The motor that closes three fingers of a prosthetic hand has sensors that only count turns. Once the fingers are wide open, something on their common shaft must meet the frame, so the drive can find its zero. The same piece keeps the shaft from sliding endways.

Take the shaft's axis as datum, x toward the palm, y toward the fingertips. The shaft is 5 mm thick with two flats, 4 mm apart. Between a bearing's inner ring and the next pinion's hub 9.2 mm of it is free, and this length must be filled. The next finger's block leans into this room: its face stands 6.0 mm from the bearing at the axis, but only 4.9 mm at y = -12.5. The shaft runs on to the pinion through a 7.5 mm hole in that block. The frame plate's palm-side face lies at x = -1.0, and its upper edge at y = -9.4. At the stop, one of the shaft's flats faces 67.5° from x toward y. From there the shaft turns about 100° to close the fingers.

The motor can stall against the stop with 1.8 N m at the shaft. Yearly need: 150.

An arm that lies flat on the plate gives a repeatable zero without any extra piece on the frame. It reaches 12.5 mm down from the axis, 3.1 mm past the plate's edge, and its contact face lies at x = -1.0, so it lands flat.

At stall the plate pushes back with at most 1.8 / 0.0094 = 190 N. The arm is 4.2 mm wide and thickens from 2.5 mm at its tip to about 4.6 mm near the hub, where bending stays below 80 MPa. Aluminium 7075 carries that easily. A 3.2 mm fillet eases the inner corner and suits the cutter.

The bore has two flats, turned to the given angle, so the arm can't be fitted out of time by a few degrees. A 6.6 mm hub fills the free length between bearing and pinion. An M2.5 set screw bears on the shaft's flat and holds the shaft endways, which saves grooves and clips.

The part in build123d (millimetres):

```python
"""Stop arm. Drawn as it lies on the plate, with the fingers wide open. Its set screw holds the lay shaft."""

import math
from build123d import *

KNUCKLE_Y, KNUCKLE_PITCH, FAN = 4, 20, 5
FINGER_OPEN = -17
OVERRUN = 1
SHAFT_D = 4
STRONG_D = 5
FLAT_DEPTH = 0.5
BEARINGS = {  # type, bore, outside, width, the flange's diameter and width
    "Flanged bearing": ("F684ZZ", 4, 9, 4, 10.3, 1), "Lay bearing": ("MF115ZZ", 5, 11, 4, 12.6, 0.8), "Bearing": ("MR115ZZ", 5, 11, 4, 0, 0),
    "Wheel bearing": ("F685", 5, 11, 3, 12.5, 0.8), "Crank bearing": ("F695", 5, 13, 4, 15, 1), "Worm bearing": ("MR74", 4, 7, 2, 0, 0)}
FLANGE_W, LAY_FLANGE_W, WHEEL_FLANGE_W, CRANK_FLANGE_W = (BEARINGS[name][5] for name in ("Flanged bearing", "Lay bearing", "Wheel bearing", "Crank bearing"))
STRONG_HUB_D = 6.6
LEAD_IN = 0.3
END_PLAY = 0.1
SET_SCREW = (2.5, 3)
WORM_MODULE = 0.6
WORM_D = 7
WHEEL_TEETH = {"thumb": 32, "index": 32, "fingers": 24}  # the fingers have a spur stage after theirs
WORM_ANGLE = math.degrees(math.asin(WORM_MODULE / WORM_D))
WORM_LEAD = math.pi * WORM_MODULE / math.cos(math.radians(WORM_ANGLE))
WORM_OFFSET = {drive: (WORM_D + teeth * WORM_LEAD / math.pi) / 2 for drive, teeth in WHEEL_TEETH.items()}
CASE_HALF = 6.2
CASE_FACE = {drive: CASE_HALF - offset for drive, offset in WORM_OFFSET.items()}  # Y of the face that lies on the plate, from the wheel's axis
SECTOR_TEETH = 25
PINION_TEETH = 20
LAY_DROP = 18
STOP_ARM_L = 12.5
STOP_ARM_T = 4.2
STOP_ARM_R = 5
BLOCK_W = 11.6
PLATE_T = 3.5
PLATE_BACK = KNUCKLE_Y + CASE_FACE["fingers"]
PLATE_FRONT = PLATE_BACK + PLATE_T


def sin(degrees):
    return math.sin(math.radians(degrees))


def cos(degrees):
    return math.cos(math.radians(degrees))


def polar(r, degrees, centre=(0, 0)):
    return centre[0] + r * cos(degrees), centre[1] + r * sin(degrees)


LAY_PITCH = KNUCKLE_PITCH - LAY_DROP * sin(FAN) / cos(FAN)
PINION_HUB_W = BLOCK_W - 2 * (BEARINGS["Lay bearing"][3] - LAY_FLANGE_W) - END_PLAY
LAY_HUB = (BLOCK_W / 2 + LAY_FLANGE_W + END_PLAY / 2, LAY_PITCH - (PINION_HUB_W + END_PLAY) / 2)  # the wheel's and the stop arm's hub fill this from the ring block's bearing to the next pinion
STOP_ARM_LIFT = (OVERRUN - FINGER_OPEN) * SECTOR_TEETH / PINION_TEETH


def rod(at, along, d, length):
    return Solid.make_cylinder(d / 2, length, Plane(at, z_dir=along))


def hole(at, along, d, depth, sink=0.0):
    """A hole that starts at a face, with its 90 degree countersink."""
    bore = rod(at, along, d, depth)
    return bore.fuse(Solid.make_cone(sink / 2, d / 2, (sink - d) / 2, Plane(at, z_dir=along))) if sink else bore


def keyed(angle=0.0, d=SHAFT_D):
    """The bore for a shaft with two flats; one faces the given way."""
    with BuildSketch() as section:
        Circle(d / 2)
        Rectangle(d - 2 * FLAT_DEPTH, 2 * d, rotation=angle, mode=Mode.INTERSECT)
    return section.sketch


def key_pilot(d=SHAFT_D):
    return d - 2 * FLAT_DEPTH - 0.1


def key_lead_ins(low, high, d=SHAFT_D):
    return [hole((0, 0, z), (0, 0, side), key_pilot(d), high - low, d + 2 * LEAD_IN) for z, side in ((low, 1), (high, -1))]


STOP_ARM_KEY, STOP_ARM_HUB = 90 - STOP_ARM_LIFT, (STOP_ARM_T + END_PLAY - LAY_HUB[1] + LAY_HUB[0], STOP_ARM_T + END_PLAY)

edge, (low, high) = PLATE_FRONT - KNUCKLE_Y, STOP_ARM_HUB
with BuildPart() as arm:
    with BuildSketch():
        Circle(STOP_ARM_R)
        Polygon((edge, 0), (edge, -STOP_ARM_L), (edge + 2.5, -STOP_ARM_L), (STOP_ARM_R - 0.1, 0), align=None)
        fillet(vertices().sort_by_distance((edge, -STOP_ARM_R))[0], 3.2)
    extrude(amount=STOP_ARM_T)
    add(rod((0, 0, low), (0, 0, 1), STRONG_HUB_D, high - low))
    extrude(keyed(STOP_ARM_KEY, STRONG_D), high - low, both=True, mode=Mode.SUBTRACT)
    add(key_lead_ins(low, high, STRONG_D), mode=Mode.SUBTRACT)
    add(rod((0, 0, STOP_ARM_T / 2), (*polar(1, STOP_ARM_KEY), 0), SET_SCREW[0], STOP_ARM_R), mode=Mode.SUBTRACT)

result = arm.part
```
